A toothed belt under a flat plate links a motor's reducer to a ball screw. A fixed case encloses the screw's end of the belt. Design the cover for the reducer's end. Take x from the screw's axis toward the reducer, y across, and depth down from the plate's underside.

- The reducer's axis is at x = 92 mm and slides 1.5 mm either way to tension the belt.
- Belt and pulley are 59 mm across there. The pulley's fixings reach 34 mm deep.
- The case ends at x = 50 mm. It is 88 mm wide and 51 mm deep.
- The plate ends at x = 148 mm and is 88 mm wide and 16 mm thick. It has M6 threads right through at x = 115, y = ±36 mm.
- With the cover off, the reducer's screws at 35 mm from its axis must be free to reach from below. The cover comes off downwards while the machine stands.
- Depth limit 58 mm. It keeps out fingers and dust, and carries no working load.
- 180 a year.

The cover carries nothing, but it must part cleanly from the case beside it. With the cover off, everything beyond the case's end, including the reducer's four screws, is open. A bare 0.3 mm gap lets the cover drop without rubbing and stops fingers, but not dust: the slit stays open across the floor and up both walls. So the cover starts at x = 51 mm, 1 mm from the case, and carries a soft closed-cell foam strip, 8 mm wide and 1.5 mm thick, glued round its end face. The case presses the foam to 1 mm, or to 1.3 mm at most with the screws' 0.3 mm of play in their holes, so the joint stays closed. The strip's two ends stand 0.5 mm above the walls, to fill the chamfers under the plate. The cover is lifted with its foam clear of the case, then pushed across before the screws go in; with the screws out, it is drawn back the same way before it drops, so the foam isn't dragged.

It is milled from 6061-T6 and anodised black. At 180 a year a pocket cut from solid needs no tooling. The outside matches its neighbours at 88 mm wide and 51 mm deep.

The pocket is 64 mm wide, which leaves 2.5 mm beside the belt. Its round end reaches x = 127 mm, 4 mm beyond the belt with the reducer slid right out. It is 42 mm deep, 8 mm more than the pulley's fixings need, over a 9 mm floor.

Two M6 × 55 screws pass up through the full depth of the side walls. Their heads are sunk 6.5 mm, so about 10 mm of thread enters the plate.

The part in build123d (millimetres):

```python
"""Belt cover. z runs up from its underside; the plate's underside is at z = 51."""

from build123d import *

CASE_X = (-44, 148)
CASE_W = 88
CASE_CORNER = 3
CASE_H = 51
COVER_SPAN = (51, CASE_X[1])  # 1 mm from the case, for a foam strip 8 x 1.5 on the end face
COVER_FLOOR = 9
CASE_ROOM = 64
COVER_SCREWS = [(115, -36), (115, 36)]  # M6 from below
MOTOR_X, BELT_SLIDE = 92, 3  # between the pulleys; travel that tightens the belt
CLEAR = {3: 3.4, 4: 4.5, 5: 5.5, 6: 6.6, 8: 9}
COUNTERBORE = {6: (11, 6.5), 8: (14, 8.5)}
FLIP = Rot(180, 0, 0)


def case_outline(span):
    with BuildSketch() as outline:
        with Locations((sum(span) / 2, 0)):
            RectangleRounded(span[1] - span[0], CASE_W, CASE_CORNER)
    return outline.sketch


def belt_housing(span, floor):
    """One part of the tub round the belt, open toward the other."""
    with BuildPart() as tub:
        extrude(case_outline(span), amount=CASE_H)
        chamfer(tub.edges().group_by(Axis.Z)[0] + tub.edges().group_by(Axis.Z)[-1], 0.5)
        with BuildSketch(Plane.XY.offset(floor)):
            with Locations(((MOTOR_X + BELT_SLIDE) / 2, 0)):
                SlotCenterToCenter(MOTOR_X + BELT_SLIDE, CASE_ROOM)
        extrude(amount=CASE_H, mode=Mode.SUBTRACT)
    return tub.part


with BuildPart() as cover:
    add(belt_housing(COVER_SPAN, COVER_FLOOR))
    with Locations(FLIP), Locations(*COVER_SCREWS):
        CounterBoreHole(CLEAR[6] / 2, COUNTERBORE[6][0] / 2, COUNTERBORE[6][1])

result = cover.part
```
